A robot's foot, about 1 kg, is held to the wearer's shoe by webbing 38 mm wide that runs over the instep. This part lies between webbing and shoe and spreads the pull. The webbing's plane leans 32° forward; heights are measured up that plane from the top of the foot plate. A heel cup's inner walls stand 104 mm apart, and the webbing crosses over at 128 mm. Inside one wall are two screw heads of 5.7 mm, 62 mm up and 22 apart. Inside the other are two rivet heads of 7 mm, 75 mm up and 20 apart; none stands more than 2.4 mm out. Shoes are up to 85 mm wide. The part gets damp and is wiped down. One hundred are needed each year.

The shoe should feel neither the webbing's edges nor the metal heads, so the pad is wider than the webbing and runs down inside both walls. It is 62 mm wide, 12 mm past the webbing on each side.

Spacer mesh 5 mm thick cushions and dries quickly. Two layers leave 94 mm between the walls, enough for an 85 mm shoe.

The ends go down to 44 mm, well below the fasteners. Four holes of 8 mm let the heads sink into the pad, and at 5 mm it is thicker than the tallest head.

The pad is cut flat as a strip about 230 mm long with corners of radius 12, which do not curl. It is bent over the instep at fitting and sewn to the webbing, so it needs no forming.

CAD program (build123d, mm):

```python
"""Instep strap."""

import math
from build123d import *

BACK = 150  # hip axis to the back plate
FOOT_HALF = 55
TREAD_T = 4
SOLE_T = 4
CUP_WALL = 3
SOLE_Z = TREAD_T + SOLE_T
INSTEP_LEAN, INSTEP_X, INSTEP_RISE, INSTEP_R = 32, 6, 128, 44
FOOT_BUCKLE_Y, CUP_RIM = 68, 106  # up the strap: its buckle, and where it bends in over the cup
HANDLE_YS = (418, 300)
HANDLE_W = 24
CUFF_T = 3
PAD_T = 5
WEB_T = 1.5
BAR_AT, LOOP_H, LAID = 23, 4 * WEB_T + 0.1, 2 * WEB_T + 0.2  # where webbing turns round a buckle's bar, how high it stands there, and with its tail laid on it
LOCK_X = 22
LOCK_Z = 5
LOCK_D = 4
LOCK_WRAP = LOCK_D / 2 + WEB_T
TAIL_TURN, TAIL_END = 30, 24  # how far a strap's tail follows it round the limb, and its free end
CUFFS = {"upper": (94, 90, 158, 30, 40), "lower": (86, 68, 138, 27, 27), "shank": (78, 58, 120, 18, 18)}  # front, rear, width, first and second radius
SHOULDER_X = 84
CHEST_X = 98
SIDE_Y = 305
STERNUM_Y = 436
BELT_FRONT = 126
WAIST_FRONT = 112
WAIST_SIDE, WAIST_FLAT, WAIST_SLANT = 166, 40, 30  # half the waist belt's width and half its flat front, from which it slants back to the hips
SIDE_W = 25
ADJUSTER = (128, 342)
SIDE_TAIL_Y = 180
STERNUM_X = -22
SUB = Mode.SUBTRACT


def along(a, b, part):
    return a[0] + (b[0] - a[0]) * part, a[1] + (b[1] - a[1]) * part


def outline(corners):
    """A face through corners (x, y) or (x, y, radius)."""
    arcs = []
    for before, here, after in zip(corners[-1:] + corners[:-1], corners, corners[1:] + corners[:1]):
        at, r = Vector(*here[:2]), here[2] if len(here) > 2 else 0
        back, on = (Vector(*before[:2]) - at).normalized(), (Vector(*after[:2]) - at).normalized()
        half = math.acos(max(-1, back.dot(on))) / 2
        arcs.append((at + back * (r / math.tan(half)), at + (back + on).normalized() * (r / math.sin(half) - r), at + on * (r / math.tan(half))) if r else (at, None, at))
    edges = []
    for (start, middle, end), following in zip(arcs, arcs[1:] + arcs[:1]):
        if middle is not None:
            edges.append(Edge.make_three_point_arc(start, middle, end))
        if (following[0] - end).length > 1e-6:
            edges.append(Edge.make_line(end, following[0]))
    face = Face(Wire(edges))
    return face if face.normal_at().Z > 0 else -face


def shifted(corners, by, closed=True):
    """Corners moved to the left of their way; by is one distance, or one for each side."""
    count, moved = len(corners), []
    by = by if isinstance(by, list) else [by] * count
    ways = [(Vector(*b[:2]) - Vector(*a[:2])).normalized() for a, b in zip(corners, corners[1:] + corners[:1])]
    for k, corner in enumerate(corners):
        u, v, du, dv = ways[k - 1], ways[k], by[k - 1], by[k]
        if not closed and k in (0, count - 1):
            u = v if k == 0 else u
            moved.append((corner[0] - u.Y * dv, corner[1] + u.X * dv, 0))
            continue
        turn, r = u.cross(v).Z, corner[2] if len(corner) > 2 else 0
        step = (v * du - u * dv) / turn
        moved.append((corner[0] + step.X, corner[1] + step.Y, r and max(r - math.copysign(1, turn) * min(du, dv), 1)))
    return moved


def band(path, near, far):
    """The section of a strip that lies between two distances to the left of a path."""
    return outline(shifted(path, near, False) + shifted(path, far, False)[::-1])


def pad(faces, z0, z1, mode=Mode.ADD, on=Plane.XY):
    """Extrudes faces from z0 to z1 along the plane's normal, in the part that is being built."""
    faces = faces if isinstance(faces, list) else [faces]
    extrude([on.offset(z0).location * face for face in faces], z1 - z0, dir=on.z_dir, mode=mode)


def spun(profile, points=((0, 0),), mode=Mode.ADD, on=Plane.XY):
    """Revolves a profile of (radius, z) about each of the points, in the part that is being built."""
    profile = [p for p, q in zip(profile, profile[1:] + profile[:1]) if p != q]
    solid = Solid.revolve(Plane.XZ.location * outline(profile), 360, Axis.Z)
    add([on.location * Pos(x, y) * solid for x, y in points], mode=mode)


def holes(points, d, mouth, floor, lead=0, on=Plane.XY):
    """Holes from mouth to floor, with a lead-in or countersink of that width."""
    spun([(0, mouth), (d / 2 + lead, mouth), (d / 2, mouth + math.copysign(lead, floor - mouth)), (d / 2, floor), (0, floor)], points, SUB, on)


HANDLE_PATH = [(-14, HANDLE_YS[0]), (56, HANDLE_YS[0] + 2, 130), (136, HANDLE_YS[0] - 30, 34), (172, HANDLE_YS[1] - 42, 17), (64, HANDLE_YS[1] + 2, 130), (-14, HANDLE_YS[1])]
GRIP_PATH = [along(*HANDLE_PATH[:2], 0.4), *HANDLE_PATH[1:3], along(*HANDLE_PATH[2:4], 0.7)]
INSTEP = Pos(INSTEP_X, 0, SOLE_Z) * Rot(0, INSTEP_LEAN, 0) * Rot(0, 0, 90) * Rot(90, 0, 0)  # x across the foot, y up the strap, z its width
FOOT_BUCKLE = INSTEP * Pos(-FOOT_HALF, FOOT_BUCKLE_Y) * Rot(0, -90, 0) * Rot(0, 0, 90)
FOOT_RIVETS = Plane((FOOT_HALF, FOOT_BUCKLE_Y, 0), x_dir=(0, -1, 0), z_dir=(1, 0, 0))  # on the outer face of the cup's riveted wall, in the strap's axes
BUCKLE_SCREWS, STRAP_RIVETS = [(-6, 11), (-6, -11)], [(-7, 10), (-7, -10)]
CUFF_FLAT = 32  # half the flat that is screwed to the bracket


def cuff_path(size):
    """The shell's outer face from the rear wing's end to the front wing's: x forward, y toward the other leg."""
    front, rear, width, first, second = CUFFS[size]
    knee = CUFF_FLAT + first * math.tan(math.radians(22.5))
    wing = lambda s, reach, end: [(s * knee, 0, first), (s * reach, reach - knee, second), (s * reach, reach - knee + second * math.tan(math.radians(22.5)) + end)]
    return wing(-1, rear, 16)[::-1] + wing(1, front, 28 if size == "shank" else 8)


def cuff_shell_path(size):
    """The upper shell ends at its buckle and only its soft pad goes on, so that nothing hard meets the waist belt when the wearer sits."""
    path = cuff_path(size)
    return [*path[:4], along(path[3], path[4], 0.88)] if size == "upper" else path


def cuff_buckle_place(size):
    """On the front wing's slanted flat: x along the strap, z outward."""
    (x0, y0, r0), (x1, y1, r1) = cuff_path(size)[3:5]
    middle = (math.dist((x0, y0), (x1, y1)) + (r0 - r1) * math.tan(math.radians(22.5))) / 2
    return Pos(x0, y0) * Rot(0, 0, 45) * Pos(middle - 5, 0) * Rot(90, 0, 0)


def doubled(path, side, tail, r=6):
    """Webbing whose first end goes round a buckle's bar and is laid back on it, past the first corner; side is -1 if it lies to the right of its path."""
    start, corner = path[0][:2], path[1][:2]
    over, bend, end = shifted([start, corner, along(corner, path[2], tail / math.dist(corner, path[2][:2]))], [side * LOOP_H, side * LAID, side * LAID], False)
    return [end, (*bend[:2], r), (*over[:2], LOOP_H / 2), (*start, LOOP_H / 2), *path[1:]]


def tail_path(path, side):
    """The outer face of a strap's tail, which lies on it past the first corner and part way round the second."""
    first, second, third = (Vector(*p[:2]) for p in path[1:4])
    ahead, r = (second - first).normalized(), path[2][2]
    whole, part = (r * math.tan(math.radians(angle / 2)) for angle in (ahead.get_angle(third - second), TAIL_TURN))
    corner = second - ahead * (whole - part)
    end = corner + ahead.rotate(Axis.Z, -side * TAIL_TURN) * (part + TAIL_END)
    return shifted([*path[:2], (corner.X, corner.Y, r), (end.X, end.Y)], side * LAID, False)


def locked(path, side, tail):
    """Webbing that comes in under a buckle's lip, goes round its bar and out under the lip again, so that the load pinches its tail."""
    start, ahead = Vector(*path[0][:2]), (Vector(*path[1][:2]) - Vector(*path[0][:2])).normalized()
    loop = [(2 * LOCK_WRAP, LAID, WEB_T), (2 * LOCK_WRAP, LOCK_Z + LOCK_WRAP, LOCK_WRAP), (0, LOCK_Z + LOCK_WRAP, LOCK_WRAP), (0, 0, LOCK_WRAP)]
    return [*tail[:0:-1], *((*tuple(start + ahead * x + ahead.rotate(Axis.Z, 90 * side) * z)[:2], r) for x, z, r in loop), *path[1:]]


def looped(length, tail):
    """Straight webbing, with its tail turned back round a buckle's bar at x = 0."""
    return [(tail, LOOP_H), (0, LOOP_H, LOOP_H / 2), (0, 0, LOOP_H / 2), (length, 0)]


def instep_path():
    """From the buckle's bar over the pad to the outer face of the cup's riveted wall."""
    across, up = CUP_WALL + INSTEP_R, CUP_RIM - INSTEP_RISE + INSTEP_R
    slope = math.asin(INSTEP_R / math.hypot(across, up)) - math.atan2(up, across)
    top = FOOT_HALF - (INSTEP_RISE - CUP_RIM) / math.tan(slope)
    return [(-FOOT_HALF, FOOT_BUCKLE_Y + LOCK_X - LOCK_WRAP), (-FOOT_HALF, CUP_RIM, 6), (-top, INSTEP_RISE, INSTEP_R), (top, INSTEP_RISE, INSTEP_R), (FOOT_HALF, CUP_RIM, 6), (FOOT_HALF, FOOT_BUCKLE_Y - 8)]


def strap_path(size):
    """From the buckle's bar round the inner side of the limb to the rear wing."""
    front, rear, width = CUFFS[size][:3]
    shell = cuff_path(size)
    r = min(width - shell[-1][1] - 4, (front + rear) // 2 - 6) // 5 * 5
    return [tuple((cuff_buckle_place(size) * Pos(LOCK_X - LOCK_WRAP, 0)).position)[:2], (*shell[-2][:2], 10), (front, width, r), (-rear, width, r), (-rear, shell[0][1] - 15)]


FOOT_PATH = [(FOOT_HALF - CUP_WALL, 44), (FOOT_HALF - CUP_WALL, INSTEP_RISE, INSTEP_R), (CUP_WALL - FOOT_HALF, INSTEP_RISE, INSTEP_R), (CUP_WALL - FOOT_HALF, 44)]
CHEST_PATH = [(BAR_AT, BACK + BELT_FRONT), (82, BACK + BELT_FRONT, 70), (165, BACK + BELT_FRONT - 83, 70), (165, WEB_T, 60), (78, WEB_T)]  # trunk's belts: x to the side, y forward of the back plate
RIB_PATH = [(116, BACK + BELT_FRONT - 34), CHEST_PATH[2], (165, 68)]
SLANT = math.tan(math.radians(WAIST_SLANT))
WAIST_PATH = [(6, 0), (WAIST_SIDE, 0, 85), (WAIST_SIDE, BACK + WAIST_FRONT - (WAIST_SIDE - WAIST_FLAT) * SLANT, 130), (66, BACK + WAIST_FRONT - (66 - WAIST_FLAT) * SLANT)]
SIDE_PATH = [(88, 0), (176, 0, 64), (176, BACK + CHEST_X - 2 * WEB_T, 25), (ADJUSTER[0] - SIDE_W, BACK + CHEST_X - 2 * WEB_T)]
RISER_PATH = locked([(BACK + CHEST_X, ADJUSTER[1] + LOCK_WRAP), (BACK + CHEST_X, SIDE_Y - SIDE_W)], 1, [(BACK + CHEST_X + LAID, y) for y in (ADJUSTER[1], SIDE_TAIL_Y)])  # x forward of the back plate, y up
SHOULDER_PATH = [(0, 474), (0, 548, 22), (165, 556, 120), (BACK + CHEST_X, 486, 60), (BACK + CHEST_X, 456)]
ANCHOR_PATH = [(26, LAID), (15, LAID, 6), (7, LOOP_H, 6), (0, LOOP_H, LOOP_H / 2), (0, 0, LOOP_H / 2), (26, 0)]  # a loop that is sewn shut round a bar
STRIPS = {
    **{f"{size} cuff shell": (cuff_shell_path(size), 0, CUFF_T) for size in CUFFS},
    **{f"{size} cuff pad": (cuff_path(size), CUFF_T, CUFF_T + PAD_T) for size in CUFFS},
    **{f"{size} cuff strap": (locked(strap_path(size), -1, tail_path(strap_path(size), -1)), -WEB_T, 0) for size in CUFFS},
    "instep strap": (FOOT_PATH, 0, PAD_T), "instep webbing": (locked(instep_path(), 1, tail_path(instep_path(), 1)), 0, WEB_T),
    "chest belt": (doubled(CHEST_PATH, 1, 60, 74), 0, WEB_T), "rib pad": (RIB_PATH, -PAD_T, 0),
    "waist webbing": (WAIST_PATH, 0, WEB_T), "waist pad": (WAIST_PATH, WEB_T, WEB_T + PAD_T),
    "sternum strap": (looped(SHOULDER_X + 10 - STERNUM_X - BAR_AT, 46), 0, WEB_T), "sternum loop": (looped(SHOULDER_X + 10 + STERNUM_X - BAR_AT, 14), 0, WEB_T),
    "side strap": (SIDE_PATH, 0, WEB_T), "side riser": (RISER_PATH, 0, WEB_T), "anchor loop": (ANCHOR_PATH, 0, WEB_T), "shoulder strap": (SHOULDER_PATH, -PAD_T, 0),
    "shoulder webbing": ([along(*SHOULDER_PATH[1:3], 0.4), *SHOULDER_PATH[2:4], (BACK + CHEST_X, STERNUM_Y + 16)], 0, WEB_T), "handle grip": (GRIP_PATH, -HANDLE_W / 2 - 2, -HANDLE_W / 2 + 6),
}


def strip(name, width, corner=0):
    """A strip of that width along z, with its end corners rounded."""
    path, near, far = STRIPS[name]
    with BuildPart() as piece:
        pad(band(path, near, far), -width / 2, width / 2)
        if corner:
            ends = [shifted(path, (near + far) / 2, False)[k] for k in (0, -1)]
            fillet([e for e in piece.edges() if any(math.dist(tuple(e.center())[:2], p[:2]) < 0.01 for p in ends) and abs(e.center().Z) > 1], corner)
    return piece.part


with BuildPart() as strap:
    add(strip("instep strap", 62, 12))
    holes(BUCKLE_SCREWS, 8, 0, -12, on=Plane(INSTEP.inverse() * FOOT_BUCKLE))
    holes(STRAP_RIVETS, 8, 0, -12, on=FOOT_RIVETS)

result = strap.part
```
